An air cylinder works each clamp of a robot's gripper. This part joins the cylinder to the clamp's two upright side plates. The datum is the cylinder's axis.
- Cylinder to ISO 15552, bore 63: 75 mm square, a 45 mm boss that stands out 29 mm, and four M8 threads on a 56.5 mm square.
- Side plates: each 25 mm thick and 106 mm long, 31.5 mm apart. Their top edges have M8 threads, 17 mm deep, at (±45, ±28.25) mm.
- A 12 mm deep notch in each top edge makes room for the boss.
- The cylinder pushes down with 1,870 N, so it pulls itself off the plates.
- Nothing may stand out beyond the side plates.
- 8,000 a year.

The two screw patterns can't share holes, so a separate plate takes both. It is cut by laser from 20 mm S355, then milled, tumbled and blackened. Its outline of 106 × 81.5 mm matches the side plates.

The thickness follows from the boss. It reaches 29 mm down, so 9 mm show below the plate and stay inside the 12 mm notches. The boss hole is milled to 45 mm, because it centres the cylinder.

The cylinder's own screws come from below, exactly where the side plates bear. Their heads therefore sink 9 mm into counterbores, with 11 mm of steel left above them. The other four come from above, and at ±45 mm their heads just pass the cylinder's square body. Four M8 screws share 1,870 N, under 500 N each.

CAD program (build123d, mm):

```python
"""Cylinder flange."""

import math
from build123d import *

OVER = 12
LEAD = 0.8
CLEAR = {3: 3.4, 4: 4.5, 5: 5.5, 6: 6.6, 8: 9, 10: 11, 12: 13.5, 16: 17.5, 20: 22}
SINK = {4: 8, 5: 10, 6: 11, 8: 15, 10: 18, 12: 20, 16: 26, 20: 33}
DRILL_POINT = 140
JIG_POINT = 118
MOUNT_THICK = 20
MOUNT_HALF = 53
TIE_RODS = 56.5
CYLINDER_BOSS = 45
CLAMP_GAP = 31.5
CHEEK_THICK = 25
WAYS = {"+X": (1, 0, 0), "-X": (-1, 0, 0), "+Y": (0, 1, 0), "-Y": (0, -1, 0), "+Z": (0, 0, 1), "-Z": (0, 0, -1)}


def face(way, x=0, y=0, z=0):
    """The plane through a point that looks that way."""
    return Plane((x, y, z), x_dir=(0, 1, 0) if "X" in way else (1, 0, 0), z_dir=WAYS[way])


def corners(wide, high, x=0, y=0):
    return [(x + a * wide / 2, y + b * high / 2) for a, b in ((1, 1), (-1, 1), (-1, -1), (1, -1))]


MOUNT_SCREWS, CYLINDER_SCREWS = corners(90, CLAMP_GAP + CHEEK_THICK), corners(TIE_RODS, TIE_RODS)


def rounded(points):
    """A polygon; a third number rounds that corner."""
    edges, ends = [], []
    for before, here, after in zip([points[-1], *points], points, [*points[1:], points[0]]):
        c = Vector(*here[:2])
        a, b = (Vector(*before[:2]) - c).normalized(), (Vector(*after[:2]) - c).normalized()
        r, half = here[2] if len(here) > 2 else 0, math.acos(max(-1, a.dot(b))) / 2
        ends.append((c + a * (r / math.tan(half)), c + (a + b).normalized() * (r / math.sin(half) - r), c + b * (r / math.tan(half))) if r else (c, None, c))
    for (start, middle, end), following in zip(ends, [*ends[1:], ends[0]]):
        if middle is not None:
            edges.append(Edge.make_three_point_arc(start, middle, end))
        if (following[0] - end).length > 1e-6:
            edges.append(Edge.make_line(end, following[0]))
    sketch = Face(Wire(edges))
    return sketch if sketch.normal_at().Z > 0 else rounded(points[::-1])


def oblong(wide, high, radius=0, x=0, y=0):
    return rounded([(*corner, radius) for corner in corners(wide, high, x, y)])


def disc(diameter, x=0, y=0):
    return Face(Wire.make_circle(diameter / 2, Plane((x, y, 0))))


def spun(points, plane=Plane.XY):
    """A section (radius, height) revolved about the plane's normal."""
    return plane.location * Solid.revolve(Plane.XZ * rounded(points), 360, Axis.Z)


def note(piece, kind, **sizes):
    """Enters a machined feature in the piece's feature list, from which its programs are written."""
    piece.features = [*getattr(piece, "features", []), dict(kind=kind, **sizes)]


def finished(piece):
    solid = piece.part
    solid.features = getattr(piece, "features", [])
    return solid


def seat(piece, name, plane, *steps, lead=LEAD, over=OVER):
    """Round steps (diameter, depth) milled into a face, with lead-in chamfers; a third size leaves a spigot standing."""
    cuts, mouth, above = [], 0, 0
    for diameter, depth, *spigot in steps:
        r, c, above = diameter / 2, lead * (depth - mouth > 2 and (mouth < 3 or above - diameter > 30)), diameter
        if spigot:
            s = spigot[0] / 2
            wall = [(s - c, over), (s - c, -mouth), (s, -mouth - c)] if c else [(s, over)]
            cuts.append(spun([*wall, (s, -depth), (r, -depth), (r, over)], plane))
        else:
            wall = [(r, -mouth - c), (r + c, -mouth), (r + c, over)] if c else [(r, over)]
            cuts.append(spun([(0, over), (0, -depth), (r, -depth), *wall], plane))
        note(piece, "seat", name=name, plane=plane, d=diameter, depth=depth, mouth=mouth, spigot=spigot[0] if spigot else 0, lead=c, over=over)
        mouth = mouth if spigot else depth
    add(cuts[0].fuse(*cuts[1:]) if cuts[1:] else cuts, mode=Mode.SUBTRACT)


def holes(piece, plane, points, diameter, depth, blind=False, tap=0, ream=False, sink=None, over=0, spare=2, jig=False, lead=0):
    """Drilled holes. tap: the pitch of a thread of that diameter; sink: (diameter, depth) of a counterbore; over: metal above the plane;
    spare: how much deeper the drill goes than the reamer, which in a jig goes as deep; lead: the countersink at the mouth."""
    r, core = diameter / 2, (diameter - tap - 0.2 * ream) / 2
    drilled = depth + blind * (3 * tap + spare * (ream and not jig))
    mouth = [(sink[0] / 2, over), (sink[0] / 2, -sink[1]), (r, -sink[1])] if sink else [(r + lead, 0), (r, -lead)] if lead else [(r, over)]
    section = [(0, over), *mouth, (r, -depth)]
    if drilled > depth:
        section += [(core, -depth), (core, -drilled)]
    tool = spun([*section, (0, -drilled - blind * core / math.tan(math.radians((JIG_POINT if jig else DRILL_POINT) / 2)))])
    add([plane.location * Pos(*point) * tool for point in points], mode=Mode.SUBTRACT)
    note(piece, "holes", plane=plane, points=points, d=diameter, depth=depth, drilled=drilled, blind=blind, tap=tap, ream=ream, sink=sink, over=over, lead=lead)


def passing(piece, plane, points, size, depth, sunk=None, **more):
    """Clearance holes for screws of that size; sunk: the depth of their counterbores."""
    holes(piece, plane, points, CLEAR[size], depth, sink=None if sunk is None else (SINK[size], sunk), **more)


def plate(piece, sketch, thickness, cutouts=()):
    """A flat blank on z = 0."""
    blank = sketch.cut(*cutouts).faces()[0] if cutouts else sketch
    extrude(blank, thickness, dir=(0, 0, 1))
    note(piece, "plate", blank=blank, thickness=thickness)


with BuildPart() as flange:  # takes the boss and the four screws of an ISO 15552 cylinder, bore 63
    plate(flange, oblong(2 * MOUNT_HALF, CLAMP_GAP + 2 * CHEEK_THICK, 4), MOUNT_THICK, [disc(CYLINDER_BOSS - 4)])
    seat(flange, "boss seat", face("-Z"), (CYLINDER_BOSS, MOUNT_THICK + 0.5))
    passing(flange, face("-Z"), CYLINDER_SCREWS, 8, MOUNT_THICK, sunk=9)
    passing(flange, face("-Z"), MOUNT_SCREWS, 8, MOUNT_THICK)

result = finished(flange)
```
